Design the sheet from which a servo motor's 90 mm stator core is stacked. The motor gives 25 N m at 3,000 rpm and 75 N m at peak, with a ten-pole magnet rotor. All positions are from the shaft's axis.

- Frame: bore 164.06 mm, with one groove at 45°, 6.4 mm wide and reaching radius 83.6. The stack is glued in. The sheets must not turn in it.
- Rotor: 94 mm across; keep an air gap of 0.9 to 1.1 mm. Mean flux density in the gap is about 0.8 T.
- Winding: twelve coils, each round its own tooth, 54 turns of 1.4 mm wire. A needle 3 mm wide lays them through the slot's opening. Lining takes 0.25 mm.
- End insulators: three pegs, 3.8 mm wide, at radius 77 and 60°, 180° and 300°.
- Iron loss matters: flux alternates at 250 Hz.
- Yearly need: about 770,000 sheets.

At 250 Hz thin sheet keeps eddy losses down, so the choice is 0.35 mm M270-35A; 257 sheets make 89.95 mm. The yearly number justifies a progressive die.

The outside is 164 mm and the bore 96, for a 1 mm gap. Each tooth gathers flux from 25.1 mm of bore into 14 mm of width: 0.8 × 25.1 / 14 = 1.4 T, short of hard saturation. The slot runs from radius 51 to 73 and has about 410 mm². Two coil sides hold 108 × 1.54 = 166 mm² of copper, a fill of 40% that a needle can lay. The 4 mm mouth gives the needle 0.5 mm each side.

A tab 6 mm wide and 1.2 high runs in the frame's groove and clocks the stack. It has 0.4 mm of play there, so it is the glue round the stack that keeps it from rocking; at 75 N m the glue bears only 0.02 MPa. Three 4 mm holes take the pegs. They stand behind teeth, where the iron is deepest, and first serve to align the sheets.

The model, in FreeCAD:

```python
"""Stator lamination."""

import math
import FreeCAD as App
import Part
from FreeCAD import Vector

SHEET_T = 0.35
STATOR_D, STATOR_BORE, SLOTS, TOOTH_W, SLOT_TOP, SLOT_FLOOR = 164, 96, 12, 14, 51, 73
SLOT_MOUTH = 4  # the winding needle, 3 wide, has this much room from the bore down to the slot's floor
TAB_ANGLE = 45
TAB_W = 6
TAB_H = 1.2
POST_R = 77
PEG_D = 4
LINER_R = 1

ORIGIN = Vector(0, 0, 0)
Z = Vector(0, 0, 1)


def tan(degrees):
    return math.tan(math.radians(degrees))


def stator_tab(play=0.0):
    """The laminations' tab; with play, the extruded groove that clocks the stator and keeps it from turning."""
    middle = STATOR_D / 2 - 2
    length, width = 2 * (2 + TAB_H + play), TAB_W + play
    x0, x1, y = middle - length / 2, middle + length / 2, width / 2
    tab = rounded_polygon([(x0, -y, 0.5), (x1, -y, 0.5), (x1, y, 0.5), (x0, y, 0.5)])
    return tab.rotated(ORIGIN, Z, TAB_ANGLE)


HALF_PITCH = 180 / SLOTS


def slot_half_width(r, lining=0.0):
    return r * tan(HALF_PITCH) - (TOOTH_W / 2 + lining) / math.cos(math.radians(HALF_PITCH))


def slot_corners():
    """One slot, centred on +X, as (x, y, radius); its mouth reaches into the bore."""
    upper = [(STATOR_BORE / 2 - 2, SLOT_MOUTH / 2, 0), (SLOT_TOP, SLOT_MOUTH / 2, 0.5), (SLOT_TOP, slot_half_width(SLOT_TOP), 0.3), (SLOT_FLOOR, slot_half_width(SLOT_FLOOR), LINER_R)]
    return [(x, -y, r) for x, y, r in upper] + upper[::-1]


def rounded_polygon(corners):
    points = [Vector(x, y, 0) for x, y, r in corners]
    arcs = []  # start, middle and end of each corner's arc
    for i, (x, y, r) in enumerate(corners):
        p = points[i]
        if not r:
            arcs.append((p, p, p))
            continue
        back = (points[i - 1] - p).normalize()
        ahead = (points[(i + 1) % len(points)] - p).normalize()
        half = back.getAngle(ahead) / 2
        setback = r / math.tan(half)
        inward = (back + ahead).normalize()
        arcs.append((p + back * setback, p + inward * (r / math.sin(half) - r), p + ahead * setback))

    edges = []
    for i, (start, middle, end) in enumerate(arcs):
        if corners[i][2]:
            edges.append(Part.Arc(start, middle, end).toShape())
        edges.append(Part.LineSegment(end, arcs[(i + 1) % len(arcs)][0]).toShape())
    return Part.Face(Part.Wire(edges))


def slotted_ring(outside, bore):
    ring = Part.makeCylinder(outside / 2, SHEET_T).cut(Part.makeCylinder(bore / 2, SHEET_T))
    # the cylinders' seams go under the tab and into a slot's mouth
    ring = ring.rotated(ORIGIN, Z, TAB_ANGLE)
    slot = rounded_polygon(slot_corners()).extrude(Vector(0, 0, SHEET_T))
    return ring.cut([slot.rotated(ORIGIN, Z, HALF_PITCH + i * 360 / SLOTS) for i in range(SLOTS)])


lamination = slotted_ring(STATOR_D, STATOR_BORE)
lamination = lamination.fuse(stator_tab().extrude(Vector(0, 0, SHEET_T))).removeSplitter()

# for the stacking pins, then the insulators' pegs
peg = Part.makeCylinder(PEG_D / 2, SHEET_T, Vector(POST_R, 0, 0))
lamination = lamination.cut([peg.rotated(ORIGIN, Z, angle) for angle in (60, 180, 300)])

result = lamination
Part.show(result)
```
